Please design the flexible seat for the rear bearing of a 13,000 rpm motor. Put z = 0 on the bearing's rear face, with z toward the fan.

The bearing is 19 mm outside and 6 mm wide; its turning inner ring is 10.2 mm across and lies flush at the rear. The housing has a blind round pocket, 23 mm in diameter within 0.07 mm, with its floor at z = −2 mm and its mouth at z = 6.8 mm. The part is put on the bearing first, then slides blind into the pocket with the rotor.

It must centre the bearing, stop its outer ring from turning and push the rotor lightly forward to take up end play. Radial load is a few newtons. Warm air, carbon dust and bearing grease reach it. Quantity: 100,000 a year.

Grease and a light, lasting push call for an oil-proof rubber, so this is a cup pressed in NBR. The mould parts on the rim, which keeps flash off the seat.

The bore is 18.8 mm, so the cup grips the 19 mm bearing while it is being fitted. The outside is 23.1 mm. In the 23 mm pocket the wall goes from 2.15 to 2.0 mm, a 7 % squeeze that centres and holds the outer ring. A rounded rear corner leads it into the pocket.

The floor is 1 mm thick with a 15 mm hole, well clear of the turning inner ring. Behind it stands a narrow ridge, 1.4 mm high. Floor and ridge together measure 2.4 mm in a 2 mm space, so the ridge is squeezed 0.4 mm. A ridge yields more softly than a full face, so tolerances change the push less.

The model, in OpenSCAD:

```openscad
// Rear boot.

$fn = 96;

REAR_BEARING = [6, 19, 6];
BOOT_WALL = 2;  // the wall as fitted
BOOT_FLANGE = 1;
BOOT_STRETCH = 0.1;
BOOT_TIGHT = 0.05;
BOOT_RIDGE = 1.4;  // the ridge is squeezed 0.4

// A rubber cup goes on the rear bearing and slides with it into the pocket; its ridge takes up the end play
bore = REAR_BEARING[1] / 2 - BOOT_STRETCH;
r = REAR_BEARING[1] / 2 + BOOT_WALL + BOOT_TIGHT;
high = REAR_BEARING[2];
low = -BOOT_FLANGE;
hole = REAR_BEARING[1] / 2 - 2;

rotate_extrude()
    polygon([
        [r, low + 1],
        [r, high],
        // mouth
        [bore + 0.5, high],
        [bore, high - 0.8],
        [bore, 0],
        [hole, 0],
        [hole, low],
        // ridge
        [hole + 0.8, low - BOOT_RIDGE],
        [hole + 1.3, low - BOOT_RIDGE],
        [hole + 2.1, low],
        // rounded outer corner
        for (a = [0 : 360 / $fn : 89]) [r - 1 + sin(a), low + 1 - cos(a)]
    ]);
```
